- Joins the two plastic body shells to the chassis above the left drive wheel of a floor sweeping robot.
- Datum: floor under the drive axle; x outward, y rearward, z up, in mm.
- Chassis: an upright 3 mm steel plate, outer face at x 212.
- Shells: inner faces at x 272, with the seam at y -50. Front shell takes M4 screws at y -64, z 179, 241, 303 and 365; rear shell at y -5 and 55, z 179 and 241. Screws go in from outside, with no access behind.
- Wheel: 152 diameter, axle at z 76, x 244 to 290. Stay 5 clear of it.
- Axle clamp on the plate: y -32 to 32, up to z 128.
- A charging plug needs 45 diameter free at y 13, z 300.
- Allow 100 N in any direction at the shells.
- Indoor, dusty. 200 a year.

The bracket has to bridge 60 mm from chassis to shells and cannot have feet where the wheel turns. One U of 2 mm S235, laser cut and bent, does it: a face at x 272 that spans the seam, and two legs at y -74 and 66, either side of the axle clamp. It is welded to the steel plate, with a tab on each leg to set its place, and coated with the chassis.

The face starts at z 165, above the tyre. Below that the legs taper from 48 mm to 6 mm wide at z 80, so they brace the plate beside the clamp and still miss the wheel.

100 N along the robot bends the legs the weak way: 100 × 60 / 4 = 1,500 N mm on 211 × 2² / 6 = 141 mm³, or 11 MPa. 100 N sideways is harder on the face. If the screw at y -5, z 179 takes it all, it bends the strip below the lower window, 24 mm high and 93 mm long: at most 100 × 93 / 4 = 2,325 N mm on (24 - 5.4) × 2² / 6 = 12.4 mm³, or 188 MPa, against a yield of 235 MPa.

Eight 5.4 mm holes take pressed-in M4 nuts, since nobody can reach behind. An 80 x 59 mm window lets the charging plug through. A second window lies between the two lower screw rows.

The part in build123d (millimetres):

```python
"""Left shell bracket."""

from build123d import *

WALL = 3
BODY_W = 275
SHELL_SCREW_YS, SHELL_SCREW_ZS = (-64, -5, 55), (179, 241, 303, 365)
FRAME_X = 209
FRAME_T = 3
SHEET_T = 2
TAB_ZS = (140, 228)
TAB_L = 24
TAB_PLAY = 0.15
BRACKET_YS, BRACKET_ZS, GUSSET_Z = (-74, 66), (165, 376), 80
CLINCH = {3: (4.2, 6.3, 1.5), 4: (5.4, 7.9, 2), 5: (6.4, 8.7, 2), 6: (8.7, 11, 4)}  # shank, body, height
UP = (0, 0, 1)
LEFT = (1, 0, 0)
SIDES = (1, -1)
CUT = Mode.SUBTRACT
ON_BASE = (Align.CENTER, Align.CENTER, Align.MIN)


def at(x, y, z, way=UP):
    """A place whose z axis points that way; its x axis is level."""
    across = (1, 0, 0) if abs(way[2]) == 1 else Vector(UP).cross(Vector(way))
    return Plane((x, y, z), x_dir=across, z_dir=way).location


def pair(x, y, z, way=UP):
    """The place on the left, and its mirror image on the right."""
    return [at(s * x, y, z, (s * way[0], way[1], way[2])) for s in SIDES]


def along(places, dz, flip=False):
    return [p * Pos(0, 0, dz) * Rot(180 * flip, 0, 0) for p in places]


FRAME_OUT = FRAME_X + FRAME_T
FRONT_SCREWS = [p for z in SHELL_SCREW_ZS for p in pair(BODY_W + 0.3, SHELL_SCREW_YS[0], z, LEFT)]
REAR_SCREWS = [p for y in SHELL_SCREW_YS[1:] for z in SHELL_SCREW_ZS[:2] for p in pair(BODY_W, y, z, LEFT)]


def block(xs, ys, zs, mode=Mode.ADD):
    with Locations((sum(xs) / 2, sum(ys) / 2, sum(zs) / 2)):
        Box(abs(xs[1] - xs[0]), abs(ys[1] - ys[0]), abs(zs[1] - zs[0]), mode=mode)


def rods(places, d, z0, z1, mode=Mode.ADD):
    with Locations(*along(places, z0)):
        Cylinder(d / 2, z1 - z0, align=ON_BASE, mode=mode)


def holes(places, d, depth, above=0):
    rods(places, d, -depth, above, CUT)


def clinch_holes(places, size, depth):
    holes(places, CLINCH[size][0], depth)


def prism(place, shape, z0, z1, mode=Mode.ADD):
    """A flat shape, laid on the place and drawn out along its z axis."""
    laid = place * Pos(0, 0, z0)
    extrude(shape.moved(laid), z1 - z0, dir=Plane(laid).z_dir, mode=mode)


PLAN, SIDE, FRONT = Location(), Plane.YZ.location, Plane.XZ.location  # (x, y) along z; (y, z) along x; (x, z) along -y


def outline(corners):
    """A polygon of (u, v) or (u, v, corner radius)."""
    with BuildSketch() as sketch:
        Polygon(*[c[:2] for c in corners], align=None)
        for corner in corners:
            if len(corner) > 2:
                fillet(sketch.vertices().sort_by_distance((*corner[:2], 0))[0], corner[2])
    return sketch.sketch


def rounded(w, h, r, u=0, v=0):
    with BuildSketch() as sketch:
        with Locations((u, v)):
            RectangleRounded(w, h, r)
    return sketch.sketch


def window(us, vs, r=8):
    return rounded(us[1] - us[0], vs[1] - vs[0], r, sum(us) / 2, sum(vs) / 2)


def folded(path, t, r):
    """The section of a bent sheet: one face runs along the path, the metal lies to its right, r is the inside radius."""
    points = [Vector(*p) for p in path]
    ways = [(b - a).normalized() for a, b in zip(points, points[1:])]
    rights = [Vector(w.Y, -w.X) for w in ways]
    near, far = [path[0]], [tuple(points[0] + rights[0] * t)[:2]]
    for k in range(1, len(path) - 1):
        to_left = ways[k - 1].cross(ways[k]).Z > 0
        mitre = points[k] + (rights[k - 1] + rights[k]) * (t / (1 + rights[k - 1].dot(rights[k])))
        near.append((*path[k], r if to_left else r + t))
        far.append((mitre.X, mitre.Y, r + t if to_left else r))
    return outline(near + [path[-1], tuple(points[-1] + rights[-1] * t)[:2]] + far[::-1])


def left_of(places):
    return [p for p in places if p.position.X > 0]


def tabs(xs, ys, zs, mode=Mode.ADD):
    """Upright tabs about these heights, or the slots that take them."""
    play = TAB_PLAY * (mode == CUT)
    for z in zs:
        block(*[(min(a) - play, max(a) + play) for a in (xs, ys, (z - TAB_L / 2, z + TAB_L / 2))], mode)


INTO_FRAME = (FRAME_X, FRAME_OUT)
BRACKET_LEGS = [(BRACKET_YS[0], BRACKET_YS[0] + SHEET_T), (BRACKET_YS[1] - SHEET_T, BRACKET_YS[1])]

(front, rear), (low, high), face = BRACKET_YS, BRACKET_ZS, BODY_W - WALL
with BuildPart() as piece:
    prism(PLAN, folded([(FRAME_OUT, rear), (face, rear), (face, front), (FRAME_OUT, front)], SHEET_T, 2), GUSSET_Z, high)
    prism(FRONT, outline([(FRAME_OUT + 6, GUSSET_Z), (face - 12, low), (BODY_W, low), (BODY_W, GUSSET_Z)]), -rear, -front, CUT)
    prism(SIDE, window((-55, 38), (189, 231)), face - 5, face, CUT)
    prism(SIDE, window((-30, 50), (276, 335)), face - 5, face, CUT)
    for leg in BRACKET_LEGS:
        tabs(INTO_FRAME, leg, TAB_ZS[1:])
    clinch_holes(left_of(FRONT_SCREWS + REAR_SCREWS), 4, 6)

result = piece.part
```
